Insulate the ends of a motor's stator teeth and guide the winding. One part must serve both ends of all twelve teeth, 240,000 a year.

- Positions: x from the shaft's axis along the tooth, y across it, height from the stack's end.
- Tooth 5.6 mm wide from x = 21.3 to 35; its shoe, inside that, is 9 mm wide. Holes of 1.6 mm at (37.4, ±4.4).
- Paper liners 0.25 mm thick lap the cap's sides by 2 mm.
- Coil: 1.2 mm copper wire, 1.28 mm over its enamel, in four nested layers of 10, 9, 6 and 2 turns, counted from the yoke.
- Two terminals, 1.8 x 3.8 mm, at (36.8, ±3.4) are pushed down over the coil's ends, which lie 4.2 mm high.
- A circuit board rests 11.5 mm high.
- Room: the tooth's 30° sector, within 39 mm radius and outside the stator's bore of 20 mm radius, in which the rotor turns.
- 325 V bus; winding up to 140 °C; soldering close by.

Heat, solder and winding pull call for a stiff, heat-proof plastic: PPS with 40 % glass, injection moulded and parted at the face on the stack.

The wire turns over a crown as wide as the tooth, so the liners lie flat across the joint. It is 3.6 mm high with 1.55 mm edge radii, and cored from below to 1.3 mm walls. The inner flange, 6.5 mm high, stands above the two layers that come near it. The outer one, 7.5 mm high, reaches the middle of the fourth layer's wire.

Behind the outer flange a block holds the two terminal pockets, 0.02 mm undersize for grip. A slot crosses each and lays the wire at 4.2 mm, where the terminal cuts through its enamel. A post between them carries the board at 11.5 mm.

Two pegs, 1.5 mm thick and 2.5 mm long with tapered tips, find the stack's holes and keep the cap from turning while the coil is wound.

CAD program (CadQuery, mm):

```python
"""Tooth cap. Stands on the end of a stack, at z = 0, flush with the slot's iron, so that the liners lap it on three sides."""

from math import radians, tan
import cadquery as cq

DRAFT = 1
CORE_DRAFT = 3
LEAD_IN = 0.5
TOOTH_W = 5.6
SHOE_W = 9
SHOE_X = 21.3
YOKE_X = 35
PEG_X, PEG_Y, PEG_HOLE, PEG_PLAY, PEG_H = 37.4, 4.4, 1.6, 0.1, 2.5  # a cap's two pegs stand in the yoke, clear of the flux at the tooth's root
LINER_R = 0.3
CROWN_H, CROWN_R, CROWN_WALL, CAP_WALL = 3.6, 1.55, 1.3, 1.1
INNER_FLANGE_H, OUTER_FLANGE_W, OUTER_FLANGE_H, BOARD_POST_D, BOARD_POST_H = 6.5, 16.6, 7.5, 2.6, 11.5
POCKET_BLOCK_T, POCKET_BLOCK_W, POCKET_FLOOR = 3.5, 12.4, 1.5
WIRE_D = 1.2
WIRE_PITCH = 1.28
WIRE_END_Z = 4.2
TERMINAL_X = 36.8
TERMINAL_Y = 3.4
TERMINAL_T = 1.8
TERMINAL_W = 3.8
PEGS = [(PEG_X, PEG_Y), (PEG_X, -PEG_Y)]
CONTACT_GRIP = 0.02


def slope(angle, run):
    return run * tan(radians(angle))


def rounded_rect(length, width, r):
    return cq.Sketch().rect(length, width).vertices().fillet(r)


TERMINALS = [(TERMINAL_X, TERMINAL_Y), (TERMINAL_X, -TERMINAL_Y)]  # for a coil's start and its tail


def cap_back_face():
    """The cap's outer flange, with the block that holds the terminals."""
    r, block_r = 0.4, 1.2
    x0, x1, x2 = YOKE_X, YOKE_X + CAP_WALL, YOKE_X + POCKET_BLOCK_T
    y1, y2 = POCKET_BLOCK_W / 2, OUTER_FLANGE_W / 2
    return (
        cq.Workplane("XY")
        .moveTo(x1, -y1)
        .lineTo(x2 - block_r, -y1)
        .tangentArcPoint((block_r, block_r))
        .lineTo(x2, y1 - block_r)
        .tangentArcPoint((-block_r, block_r))
        .lineTo(x1, y1)
        .lineTo(x1, y2 - r)
        .tangentArcPoint((-r, r))
        .lineTo(x0 + r, y2)
        .tangentArcPoint((-r, -r))
        .lineTo(x0, -y2 + r)
        .tangentArcPoint((r, -r))
        .lineTo(x1 - r, -y2)
        .tangentArcPoint((r, r))
        .close()
    )


w = TOOTH_W / 2
root = (PEG_HOLE - PEG_PLAY) / 2
tip = root - slope(DRAFT, PEG_H - LEAD_IN)
peg = (
    cq.Workplane("XZ")
    .polyline([(0, 0), (root, 0), (tip, LEAD_IN - PEG_H), (tip - LEAD_IN / 2, -PEG_H), (0, -PEG_H)])
    .close()
    .revolve(360, (0, 0, 0), (0, 1, 0))
)

# a cored crown for the wire, between two flanges
cap = (
    cq.Workplane("YZ", origin=(SHOE_X - 0.3, 0, 0))
    .center(0, CROWN_H / 2)
    .rect(TOOTH_W, CROWN_H)
    .extrude(YOKE_X - SHOE_X + 0.6)
    .edges("|X and >Z")
    .fillet(CROWN_R)
)
core = (
    cq.Workplane("XY", origin=((SHOE_X + YOKE_X) / 2, 0, 0))
    .placeSketch(rounded_rect(YOKE_X - SHOE_X - 1, TOOTH_W - 2 * CROWN_WALL, 1))
    .extrude(CROWN_H - CROWN_WALL, taper=2 * CORE_DRAFT)
)
inner_flange = (
    cq.Workplane("XY", origin=(SHOE_X - CAP_WALL / 2, 0, 0))
    .placeSketch(rounded_rect(CAP_WALL, SHOE_W, 0.4))
    .extrude(INNER_FLANGE_H, taper=DRAFT / 2)
)
outer_flange = cap_back_face().extrude(OUTER_FLANGE_H, taper=DRAFT / 2)
cap = cap.cut(core).union(inner_flange).union(outer_flange)
crown_ends = [
    cq.selectors.BoxSelector((x - 0.1, -w - 0.01, 0.1), (x + 0.1, w + 0.01, CROWN_H + 0.01))
    for x in (SHOE_X, YOKE_X)
]
cap = cap.edges(crown_ends[0] + crown_ends[1]).fillet(LINER_R)

# a post for the ring board
cap = cap.union(
    cq.Workplane(
        obj=cq.Solid.makeCone(
            BOARD_POST_D / 2,
            BOARD_POST_D / 2 - 0.1,
            BOARD_POST_H - OUTER_FLANGE_H,
            pnt=cq.Vector(TERMINAL_X, 0, OUTER_FLANGE_H),
        )
    )
)

# two terminal pockets, each crossed by a slot for the wire
pockets = (
    cq.Workplane("XY", origin=(0, 0, POCKET_FLOOR))
    .pushPoints(TERMINALS)
    .rect(TERMINAL_T - CONTACT_GRIP, TERMINAL_W - CONTACT_GRIP)
    .extrude(OUTER_FLANGE_H)
)
cap = cap.cut(pockets)
slot_l, slot_w = POCKET_BLOCK_T + 0.6, WIRE_PITCH + 0.2
slot_depth = OUTER_FLANGE_H - WIRE_END_Z + WIRE_D / 2
narrowing = 2 * slope(DRAFT, slot_depth)
for x, y in TERMINALS:
    slot = (
        cq.Workplane("XY", origin=(x, y, OUTER_FLANGE_H))
        .rect(slot_l, slot_w)
        .workplane(offset=-slot_depth)
        .rect(slot_l - narrowing, slot_w - narrowing)
        .loft(ruled=True)
    )
    cap = cap.cut(slot)

# two pegs into the stack, each with a lead-in
for x, y in PEGS:
    cap = cap.union(peg.translate((x, y, 0)))

result = cap
```
